On a dark toy wheel 16 mm across, a bright disc should show the child that the wheel is turning. Datum: the seat in the ABS hub on which the disc's back lies, positive outward.

- The hub's recess is 10 mm across at the seat and opens at 45° to 11.2 at its rim, 0.6 above the seat.
- A round boss, 5 mm across, stands in the middle to 1.0 above the seat. The axle's end is inside it and must stay uncovered.
- Nothing limits the disc in front except that it should not stand out past the boss, where it would take the knocks.
- A fingernail may get under it: 67 N must not pull it out.
- The toy is dropped from 0.91 m and used indoors.
- 80,000 discs a year.

As a separate white moulding, the disc needs no painting or masking, which matters at 80,000 a year. ABS matches the hub, so solvent cement joins the two. The back gives about 53 mm² to cement, and a 67 N pull loads it by 1.3 N/mm² on average. But a fingernail lifts the disc at one edge, 5.5 mm from the middle. That adds about 4.3 N/mm² of bending, so the cement there carries at least 5.6 N/mm². Solvent cement can hold this in ABS if it wets the whole back; cemented wheels must still be pulled at the disc's edge with 67 N before production.

The disc is 11 mm across with a 5.2 mm bore, which leaves 0.1 mm all round at the hub's rim and boss. It is 1 mm thick, so it ends flush with the boss. A 0.6 mm bevel on its back follows the recess and centres it, and 0.4 mm of its edge shows above the rim.

A plain ring would look the same at every angle. One notch, 0.9 mm wide at the edge and 1.5 long, makes the turning visible. The mould parts where the bevel meets the rim, so both halves draw straight.

CAD program (FreeCAD, mm):

```python
"""Wheel face."""

import math

import FreeCAD as App
import Part
from FreeCAD import Vector

FACE_D = 11
FACE_BORE = 5.2
FACE_T = 1
FACE_PROUD = 0.4
FACE_NOTCH_W, FACE_NOTCH_L = 0.9, 1.5

# Disc with its lower rim chamfered
bevel = FACE_T - FACE_PROUD
face = Part.makeCone(FACE_D / 2 - bevel, FACE_D / 2, bevel)
face = face.fuse(Part.makeCylinder(FACE_D / 2, FACE_PROUD, Vector(0, 0, bevel)))
face = face.cut(Part.makeCylinder(FACE_BORE / 2, FACE_T))

# Notch narrowing inwards, its sides carried on past the rim
slope = 1 / math.tan(math.radians(82))
x_in = FACE_D / 2 - FACE_NOTCH_L
x_out = FACE_D / 2 + 1
y_in = FACE_NOTCH_W / 2 - FACE_NOTCH_L * slope
y_out = FACE_NOTCH_W / 2 + slope
profile = Part.makePolygon([
    Vector(x_in, -y_in, 0),
    Vector(x_out, -y_out, 0),
    Vector(x_out, y_out, 0),
    Vector(x_in, y_in, 0),
    Vector(x_in, -y_in, 0),
])
notch = Part.Face(profile).extrude(Vector(0, 0, FACE_T))

result = face.cut(notch).removeSplitter()
Part.show(result)
```
